Design the piece that carries a centring spring's force to a valve spool, or to the body when the spool is centred. Two per valve, 40,000 a year.

- Body: a flat shoulder round a 16 mm bore, whose mouth is chamfered to 17 mm. The chamber outside it is 22.5 mm wide. Two 6 mm vents to the tank port, centred 8 mm from the axis on opposite sides, cut through the shoulder.
- Spool: a shoulder level with the body's, flat out to 15 mm, round a 9 mm neck with a 0.4 mm fillet.
- Spring: 16 mm outside, 1.5 mm wire, 26 N at rest and 40 N at full stroke.
- The spool lifts the piece 3.5 mm, and up to 4.7 mm when it overshoots. It then enters a recess 20 mm in diameter, whose floor is 6.5 mm from the body's shoulder.
- Oil must get past it in both directions. It works in hydraulic oil, 6,000 cycles an hour.

A flat disc can rest on both shoulders at once, and at 40,000 a year it should come straight off a press. Mild steel DC01 is enough: 40 N is a small load, and oil keeps rust away.

The outside is 19 mm. That leaves 1 mm of bearing width on the body beyond the 17 mm chamfer, and 0.5 mm of play all round in the 20 mm recess. The 9.8 mm bore has 0.4 mm of play all round the spool's neck. A sharp edge clears the fillet there only when the disc is dead centre: off centre it rides up the fillet, by up to 0.4 mm, and lifts that side off the spool's shoulder. So both edges of the bore have a 0.5 mm × 45° chamfer, which the press coins. It clears the 0.4 mm fillet even when the bore touches the neck, and the disc can go in either way up.

Thickness is limited by the overshoot: 6.5 − 4.7 = 1.8 mm. At 1.5 mm the disc stays 0.3 mm off the recess floor.

Four notches, 3 mm wide, let oil past the rim. They reach in to 7.2 mm from the centre and leave a web of 2.3 mm to the bore, or 1.8 mm to the edge of its chamfers, wider than the sheet is thick, so the die can pierce it cleanly.

The part in OpenSCAD (millimetres):

```openscad
// Spring washer.

$fn = 96;

NECK_D = 9;
STEM_R = 0.4;
WASHER_D = 19;
WASHER_BORE = NECK_D + 2 * STEM_R;
BORE_CHAMFER = 0.5;  // more than STEM_R, to clear the fillet on the spool's neck
WASHER_T = 1.5;
NOTCHES = 4;
NOTCH_W = 3;
NOTCH_R = 7.2;

module slot(length, width) {
    hull()
        for (side = [-1, 1])
            translate([side * (length - width) / 2, 0])
                circle(d = width);
}

// The bore with its two chamfers, which run on past the faces for a clean cut.
module bore() {
    r = WASHER_BORE / 2;
    c = BORE_CHAMFER;
    rotate_extrude()
        polygon([[0, -c], [r + 2 * c, -c], [r, c],
                 [r, WASHER_T - c], [r + 2 * c, WASHER_T + c], [0, WASHER_T + c]]);
}

module washer() {
    difference() {
        linear_extrude(WASHER_T)
            difference() {
                circle(d = WASHER_D);
                for (i = [0 : NOTCHES - 1])  // the notches let oil past the rim
                    rotate(i * 360 / NOTCHES)
                        translate([WASHER_D / 2, 0])
                            slot(WASHER_D - 2 * NOTCH_R, NOTCH_W);
            }
        bore();
    }
}

washer();
```
